The drone's battery rides on top of its plastic spray tank, and needs a firm base there. Datum: the centre of the tank's flat deck.

The pack is 170 mm wide, 258 mm long over its upper corner guards but 254 mm below them, and 56 mm high, and weighs 5.9 kg. It comes in from behind, lifted over the rear kerb, which stands 15 mm above the deck, and is held by two 20 mm straps, 60 mm ahead of and behind the centre, which run round pack and base together; the deck has grooves for them. Two kerbs on the deck leave 258 mm between them lengthwise, and the deck is flat for 260 mm across. Four M4 inserts lie flush in it on a 192 x 206 mm rectangle, 192 across. Allow 175 N in any direction in a hard landing. Spilt chemicals will get under it, and every gram counts. 300 a year.

The deck supports the weight from below, so this base mainly spreads the straps' pull to the four inserts. At 175 N over four strap slots, each sees about 44 N. A 3 mm phenolic sheet carries that; it's light, and it doesn't conduct if the pack's case is damaged. Routing suits 300 a year.

It measures 208 x 252 mm, leaving 3 mm to each kerb. The screws are 96 mm from the centreline, outside the pack's 85 mm half-width, so it is set down clear of their heads. Large washers spread their load on the laminate.

The strap slots are 26 x 5 mm and sit right at the pack's sides, so the straps pull straight down and hold it tight. Six long openings, 92 x 26 mm, remove a quarter of the plate's area and leave 24 mm ribs between them under the pack.

The part in build123d (millimetres):

```python
"""Battery plate."""

from build123d import *

CLEAR = {3: 3.4, 4: 4.5, 6: 6.4}
BATTERY, BATTERY_PLATE, SHELF_T, BATTERY_GRID, STRAP_Y, STRAP_W, STRAP_T = (170, 256, 56), (208, 252), 3, (192, 206), 60, 20, 1.2


def corners(x, y):
    return [(sx * x / 2, sy * y / 2) for sx in (1, -1) for sy in (1, -1)]


with BuildPart() as plate:
    with BuildSketch():
        RectangleRounded(*BATTERY_PLATE, 10)
        with Locations(*corners(BATTERY[0] + STRAP_T, 2 * STRAP_Y)):
            SlotCenterToCenter(STRAP_W + 1, 5, rotation=90, mode=Mode.SUBTRACT)
        with GridLocations(50, 116, 3, 2):
            SlotOverall(92, 26, rotation=90, mode=Mode.SUBTRACT)
    extrude(amount=SHELF_T)
    with Locations(*corners(*BATTERY_GRID)):
        Hole(CLEAR[4] / 2)

result = plate.part
```
